- Deck for the radios in the tail of a racing quadcopter.
- Datum: tail axis, angles from +x, z forward.
- Tail: four bosses with M3 inserts below the deck, at 27.5 mm radius on the diagonals. On its way in from the front the deck passes four lugs that reach in to 32.1 mm radius, at 22, 158, 202 and 338 degrees.
- Video transmitter: 28 x 28 mm, gives off up to 2 W, hangs below on four M2 screws on a 20 mm square.
- On top: a 22 x 13 mm receiver in the middle, and a socket with its plug lying across the side at 270 degrees. Receiver and socket are taped down.
- Wires and cooling air must pass to the space below.
- Load: about 25 g of equipment at 10 g. Yearly need: 200.

At 10 g the equipment weighs only 2.5 N, so strength does not set the plate. Heat does more: the transmitter is screwed flat against it, and aluminium spreads 2 W where a plastic deck would hold it in. I laser-cut 2 mm 6061-T6 and anodise it black.

The disc is 64 mm across, so that it covers the screws at 27.5 mm and still passes the lugs. That leaves only 0.1 mm a side. A tight one can be tipped slightly on its way past.

Three windows, 10 x 14 mm, let wires and air through at 0, 90 and 180 degrees. They begin 17 mm from the axis, 3 mm outside the transmitter's edge. The fourth side stays solid, because the socket needs a surface for its tape.

CAD program (FreeCAD, mm):

```python
"""Rear bulkhead."""

import math
import FreeCAD as App
import Part
from FreeCAD import Vector

M2_CLEAR = 2.4
M3_CLEAR = 3.4
ARM_ANGLES = (225, 315, 45, 135)
PLATE_T = 2
REAR_R = 32
REAR_SCREW_R = 27.5
REAR_WINDOW = (22, 10, 14)
VTX_PITCH = 20


def polar(r, angle):
    return r * math.cos(math.radians(angle)), r * math.sin(math.radians(angle))


VTX_HOLES = [polar(VTX_PITCH / math.sqrt(2), angle) for angle in ARM_ANGLES]
REAR_HOLES = [polar(REAR_SCREW_R, angle) for angle in ARM_ANGLES]

plate = Part.makeCylinder(REAR_R, PLATE_T)

radius, width, height = REAR_WINDOW
window = Part.makeBox(width, height, PLATE_T, Vector(radius - width / 2, -height / 2, 0))
upright = [e for e in window.Edges if abs(e.CenterOfMass.z - PLATE_T / 2) < 1e-6]
window = window.makeFillet(3, upright)

cutters = [window.rotated(Vector(0, 0, 0), Vector(0, 0, 1), angle) for angle in (0, 90, 180)]
cutters += [Part.makeCylinder(M3_CLEAR / 2, PLATE_T, Vector(x, y, 0)) for x, y in REAR_HOLES]
cutters += [Part.makeCylinder(M2_CLEAR / 2, PLATE_T, Vector(x, y, 0)) for x, y in VTX_HOLES]

result = plate.cut(cutters)
Part.show(result)
```
